Inside a generator's frame, eight insulated leads of 18.5 mm run round behind the stator and out through a window. They need something to be tied to, so that they neither chafe nor whip when a short circuit hits.

All radii are from the shaft's axis. The leads' centres lie at radius 371, and they cross the wanted support side by side along the shaft. The frame's skin begins at radius 410, and a sleeved bundle of control wires, 7 mm thick, must also find room below it. The frame's two steel end plates stand 520 mm apart and can be welded to.

Reckon with 100 N at any one tie, in any direction. The air is warm, up to 70 °C. One per generator, 30 generators a year.

A plain round bar does this: cable ties grip it at any point, and it has no edge to cut insulation. It is sawn from 12 mm S235 bar, 520 mm long, to be welded between the end plates.

With 100 N at mid-length and both ends fixed, the moment is 100 × 520 / 8 = 6.5 N m. The bar's section modulus is 170 mm³, which gives 38 MPa.

Room settles the rest. The leads reach out to radius 380.25. With its centre at radius 387, the bar lies between 381 and 393, so the leads pass 0.75 mm below it and the ties draw them up against it. Outside it 17 mm are left below the skin for the 7 mm bundle of control wires. A thicker bar would take that room without need.

The part in FreeCAD (millimetres):

```python
"""Lead rail, drawn about its own axis from one end; in the frame that axis lies at radius 387, along the shaft."""

import FreeCAD as App
import Part
from FreeCAD import Vector

FRAME_HALF = 285
FRAME_END_T = 25
FRAME_IN = FRAME_HALF - FRAME_END_T
LEAD_RAIL_D = 12

d = LEAD_RAIL_D
t = 2 * FRAME_IN

result = Part.makeCylinder(d / 2, t)
Part.show(result)
```
